Two lengths of soft bellows have to become one sealed air tube on the back of a finger. This part joins them and gives a clip something firm to hold.

- Each length ends in a plain soft PVC tail, 10.5 mm outside and 5 mm long, with a wall that may be as thin as 0.45 mm. Only the outside is true to size.
- The tails face each other on one axis with their ends 1 mm apart.
- The joint lies in a clip 10.8 mm long with a 13.0 mm seat, and is pressed in sideways through an 11.6 mm mouth.
- Air works from -60 to +90 kPa, with 120 kPa as the worst case. Under vacuum the tube can pull with 10 N along its axis.
- The tails must not cave in under vacuum.
- Yearly need: 180,000.

Only the tails' outsides are true, so they are cemented into sockets rather than pushed over a spigot. A stiff ring bonded round each tail also keeps it round under vacuum.

The two sockets stand back to back, each 4.9 mm deep and 10.7 mm wide, narrowing slightly to the floor, with a flared mouth. The 1 mm between the tails becomes a web with an 8.6 mm air passage, and its shoulder stops each tail. The bond covers π x 10.5 x 4.9 = 162 mm², so 10 N shears it at 0.06 MPa.

Outside, the part is 12.97 mm at the middle and 12.8 mm at the ends. That fits the 13.0 mm seat with only 0.03 mm to spare at the middle, where the open clip can give a little, yet is wide enough to snap behind the 11.6 mm mouth. ABS is stiff enough to spread the clip and takes solvent cement. The mould parts across the middle, so one pin from each side forms a socket with no seam across the bond.

The part in build123d (millimetres):

```python
"""Coupling. Two sockets back to back. It lies in a long clip, and keeps both tails round under vacuum."""

import math
from build123d import *

ROOT_D = 10.5
TAIL_L, TAIL_PLAY = 5, 0.2  # a tail is cemented into its socket by its moulded outside
COUPLING_D, COUPLING_BORE = 12.8, 8.6
CLIP_PLAY = 0.1
DRAFT = 1
LEAD_IN = 0.3
ANCHORS = {"Rear block": 12, "Long clip": 11, "Clip": 5, "Tip holder": 9}  # length on the fabric


def turned(*points):
    """A solid turned about x from its half section (x, radius)."""
    with BuildPart() as body:
        with BuildSketch():
            Polygon(*points, align=None)
        revolve(axis=Axis.X)
    return body.part


def slope(length, degrees=DRAFT):
    return length * math.tan(math.radians(degrees))


def tail_socket():
    """The room for a tail, from its floor at x = 0 to its flared mouth."""
    r, depth = (ROOT_D + TAIL_PLAY) / 2, TAIL_L - CLIP_PLAY
    return turned((0, 0), (0, r - slope(depth, 0.6)), (depth - LEAD_IN, r), (depth, r + LEAD_IN), (depth, 0))


r, half = COUPLING_D / 2, ANCHORS["Long clip"] / 2
with BuildPart() as coupling:
    add(turned((0, COUPLING_BORE / 2), (0, r + slope(TAIL_L, 0.6)), (half - CLIP_PLAY, r), (half - CLIP_PLAY, COUPLING_BORE / 2)))
    with Locations((half - TAIL_L, 0, 0)):
        add(tail_socket(), mode=Mode.SUBTRACT)
    mirror(about=Plane.YZ)

result = coupling.part
```
